This spring shuts the latch of a winch hook and must press it closed with at least 50 Nmm. It sits around a 3 mm rivet, inside a latch 14 mm wide, astride a 3 mm thick lug of the hook. From the rivet's axis, with x along the hook's pull and y toward its back, it can lean on the hook's shank with a wire centred at (10.7, 7.3) mm. The latch's inner face runs 4 mm from the axis, 15° off the pull on the side away from the shank. The latch opens by 55°. Spray and grit reach the spring, and nobody will oil it. 20,000 are needed a year.

Pushing on one side only would twist the latch on its rivet, so this is a double spring: a coil on each side of the lug, a bridge between them that leans on the shank, and two legs on the latch. It is one piece of 0.9 mm stainless 301 wire, bent on a wire former, and needs no coating.

The coils have a mean diameter of 6.6 mm, an index of 7.3, which winds easily. They stand 3.3 mm apart to clear the lug, and the whole spring is 13.2 mm wide as wound. The coils gain part of a turn as the legs close, which makes it 13.4 mm in the shut latch and 13.7 mm in the open one, inside the latch's 14 mm.

Each coil has about 4.3 turns. With the legs' own bending counted, E d⁴ / (64 D N) gives about 120 Nmm per radian for the pair. Half a radian of preload then closes the latch with some 60 Nmm, and opening by 55° adds about 115 Nmm, still easy for an anchor eye to push. The legs are 13 mm long and lie along the latch's inner face.

In the shut latch there are 36° between the legs and the two arms that carry the bridge. Wound to that shape the spring would not press on the latch at all, and would miss the whole 50 Nmm. So the wire former leaves 64° between them, and the program draws the spring in that free shape. Closing the legs to fit it gives the half radian of preload.

CAD program (FreeCAD, mm):

```python
"""Latch spring. A double torsion spring: the bridge bears on the hook, the two legs on the latch.

Drawn free, as the wire former leaves it. The shut latch closes the legs toward the bridge by PRELOAD.
"""

from math import cos, radians, sin

import FreeCAD as App
import Part
from FreeCAD import Vector


def polar(radius, angle):
    return Vector(radius * cos(radians(angle)), radius * sin(radians(angle)), 0)


COIL_WIRE, COIL_MEAN_R, COIL_TURNS, COIL_PITCH, COIL_GAP = 0.9, 3.3, 4, 0.94, 4.2
PRELOAD = 28.6  # degrees, half a radian
BRIDGE_ANGLE, BRIDGE_LEG, BRIDGE_BEND, LEG_ANGLE, LEG_L = 19.7, 12.5, 1.8, -16.1 - PRELOAD, 13
COIL_SWEEP = 360 * COIL_TURNS + 180 + LEG_ANGLE - BRIDGE_ANGLE
COIL_W = COIL_PITCH * COIL_SWEEP / 360
BRIDGE = polar(COIL_MEAN_R, BRIDGE_ANGLE + 90) + polar(BRIDGE_LEG, BRIDGE_ANGLE)
LEG_TIP = polar(COIL_MEAN_R, LEG_ANGLE - 90) + polar(LEG_L, LEG_ANGLE) + Vector(0, 0, COIL_GAP / 2 + COIL_W)

helix = Part.makeHelix(COIL_PITCH, COIL_W, COIL_MEAN_R)
helix.Placement = App.Placement(
    Vector(0, 0, COIL_GAP / 2), App.Rotation(Vector(0, 0, 1), BRIDGE_ANGLE + 90)
)
coil = helix.Edges[0]
coil_start = polar(COIL_MEAN_R, BRIDGE_ANGLE + 90) + Vector(0, 0, COIL_GAP / 2)
coil_end = polar(COIL_MEAN_R, LEG_ANGLE - 90) + Vector(0, 0, COIL_GAP / 2 + COIL_W)

bend_start = BRIDGE + Vector(0, 0, COIL_GAP / 2 - BRIDGE_BEND)
bend_end = BRIDGE + Vector(0, 0, COIL_GAP / 2) - polar(BRIDGE_BEND, BRIDGE_ANGLE)
bend_middle = (
    bend_start
    - polar(BRIDGE_BEND * (1 - cos(radians(45))), BRIDGE_ANGLE)
    + Vector(0, 0, BRIDGE_BEND * sin(radians(45)))
)
path = Part.Wire(
    [
        Part.LineSegment(BRIDGE, bend_start).toShape(),
        Part.Arc(bend_start, bend_middle, bend_end).toShape(),
        Part.LineSegment(bend_end, coil_start).toShape(),
        coil,
        Part.LineSegment(coil_end, LEG_TIP).toShape(),
    ]
)

profile = Part.Wire([Part.Circle(BRIDGE, Vector(0, 0, 1), COIL_WIRE / 2).toShape()])
half = path.makePipeShell([profile], True, False)
result = half.fuse(half.mirror(Vector(0, 0, 0), Vector(0, 0, 1))).removeSplitter()
Part.show(result)
```
